Users grip this outer cover to screw a microscope objective in and out at up to 0.4 N m, and it also shades the front glass. It seats on a 23.8 mm flange, the datum, over an M22 x 0.5 male thread lying 1.5 to 4.5 mm ahead; beyond that it must clear parts 20.8 mm across that reach 18.1 ±0.6 mm and must never be touched. The specimen, 5.5 mm across and sending out light at 5.7 degrees half-angle, lies 44.06 mm ahead with 18 mm to be left free; the cover may be 27 mm across, is wiped daily with 70% ethanol, needs a lasting red band, and is made 20,000 times a year.

A cup turned from brass C360, polished and nickel-chrome plated, stands up to hands and alcohol. Its thread is masked from the plating.

The bore is 21.5 mm, 0.35 mm a side clear of the parts inside, and the floor lies at 18.9 mm, 0.2 mm beyond their furthest reach. An outside of 24 mm leaves a 1.25 mm wall there and 0.9 mm at the thread relief. The front ends at 22.5 mm, so 21.6 mm stays free over the specimen.

The shade is a matt black cone of 35 degrees a side, from 15.7 mm at the mouth to 10.9 mm. Light from the field's edge needs at most 10.6 mm there. The cone stops 0.2 mm short of the floor, which leaves a small land instead of a knife edge. A groove 1.3 mm wide and 0.4 mm deep keeps the red paint below the wiping cloth. Lacquer on the thread must resist unscrewing.

CAD program (CadQuery, mm):

```python
"""Sleeve."""

import math
import cadquery as cq

EDGE = 0.2  # edge break; it clears the turning tools' nose radius
RELIEF_W, RELIEF_OVER = 1.5, 0.2  # thread relief: width, and diameter past the thread
SLEEVE_THREAD_D, SLEEVE_THREAD_L = 22, 4.5  # M22 x 0.5, from the flange
SLEEVE_D, SLEEVE_L, FRONT_CHAMFER = 24, 22.5, 0.6
GROOVE_FROM_FRONT, GROOVE_W, GROOVE_DEPTH = 1.9, 1.3, 0.4
CONE_D, CONE_DEPTH, CONE_ANGLE, MOUTH_BREAK = 15.7, 3.4, 35, 0.1
FRONT_T, SLEEVE_BORE_D = 3.6, 21.5  # clear of the parts inside at their furthest reach
SLEEVE_TAPPED_L = SLEEVE_THREAD_L + 0.5
THROAT_D = CONE_D - 2 * CONE_DEPTH * math.tan(math.radians(CONE_ANGLE))
GROOVE_Z = SLEEVE_L - GROOVE_FROM_FRONT - GROOVE_W


def disc(d, z0, z1):
    """A round step, or a bore, from z0 to z1."""
    return cq.Workplane("XY", origin=(0, 0, z0)).circle(d / 2).extrude(z1 - z0)


def bore(*points):
    """A turned hollow through these (diameter, height) points."""
    section = [(0, points[0][1]), *[(d / 2, z) for d, z in points], (0, points[-1][1])]
    return cq.Workplane("XZ").polyline(section).close().revolve(360, (0, 0, 0), (0, 1, 0))


groove = (  # ring groove
    cq.Workplane("XZ")
    .moveTo(SLEEVE_D / 2 - GROOVE_DEPTH / 2, GROOVE_Z + GROOVE_W / 2)
    .rect(GROOVE_DEPTH, GROOVE_W)
    .revolve(360, (0, 0, 0), (0, 1, 0))
)

# revolve's axis is given relative to the plane's origin
sleeve = (
    disc(SLEEVE_D, 0, SLEEVE_L)
    .cut(disc(SLEEVE_BORE_D, 0, SLEEVE_L - FRONT_T))
    .cut(disc(SLEEVE_THREAD_D, 0, SLEEVE_TAPPED_L))
    .cut(disc(SLEEVE_THREAD_D + RELIEF_OVER, SLEEVE_TAPPED_L, SLEEVE_TAPPED_L + RELIEF_W))
    .cut(bore((THROAT_D, 0), (THROAT_D, SLEEVE_L - CONE_DEPTH), (CONE_D, SLEEVE_L)))  # shade cone
    .cut(groove)
)
sleeve = sleeve.faces(">Z").edges(cq.selectors.RadiusNthSelector(-1)).chamfer(FRONT_CHAMFER)
sleeve = sleeve.faces(">Z").edges(cq.selectors.RadiusNthSelector(0)).chamfer(MOUTH_BREAK)
sleeve = sleeve.faces("<Z").edges(cq.selectors.RadiusNthSelector(-1)).chamfer(EDGE)
sleeve = sleeve.faces("<Z").edges(cq.selectors.RadiusNthSelector(0)).chamfer(RELIEF_OVER / 2)

result = sleeve
```
